A robot cell stands on levelling feet beside a lathe and is held to the floor at two points on one side, so that it neither tips nor wanders. Design the piece at each point that joins the cabinet to its floor fixing.

- Cabinet: an upright steel skirt 4 mm thick, its lower edge 4 above the floor.
- Floor fixing: a hollow jack, M20 × 1.5, upright, its axis 27 from the skirt. It is screwed down to the floor after levelling and locked by a thin nut, 30 across flats, from above. An anchor bolt clamps the jack alone.
- Two upright plates, 6 thick and 44 long from the skirt, stand on the piece with their outer faces 60 apart.
- Room: 10 to 30 above the floor, up to 60 out from the skirt.
- Load in an emergency stop: 1.6 kN upward and 0.9 kN sideways.
- 300 a year; wet floor.

The jack needs a thread in the piece itself, so thread length sets the thickness: 12 mm gives eight turns of M20 × 1.5. The plate is laser cut from S235, which welds to skirt and gussets, then drilled and tapped. It is powder coated only once it is welded on, with its thread plugged, as the coat would jam the jack.

Strength follows easily. Taken alone at the skirt, the plate sees 1,600 × 27 / (60 × 12² / 6) = 30 MPa. The two upright plates stiffen it further and spread the load up the thin skirt.

It is 60 mm wide, flush with the outer faces of those plates. Between them 48 mm stay free for the lock nut and a deep socket.

It reaches 50 mm from the skirt, which leaves 13 mm of steel beyond the thread. The two free corners are rounded 6 mm, starting where the upright plates end, so that feet and pallet trucks don't catch on them.

The model, in CadQuery:

```python
"""Dock lug. Locates the cell and holds its light side down. Once the cell is level, the hollow jack in it is screwed down on the socket in the floor and locked;
the M12 anchor bolt clamps the jack alone, and the lug bears only the arm's reactions.
x = 0 is the outer face of the skirt, and z = 0 the lug's underside, 14 above the floor"""

import cadquery as cq

DOCK = (50, 60, 12)
DOCK_REACH = 27
GUSSET_T = 6
JACK_D = 20

length, width, thickness = DOCK
lug = (
    cq.Workplane("XY", origin=(-length, 0, 0))
    .box(length, width, thickness, centered=(False, True, False))
    .edges("|Z and <X")
    .fillet(GUSSET_T)
    .faces(">Z")
    .workplane(origin=(-DOCK_REACH, 0, 0))
    .hole(JACK_D)
)

result = lug
```
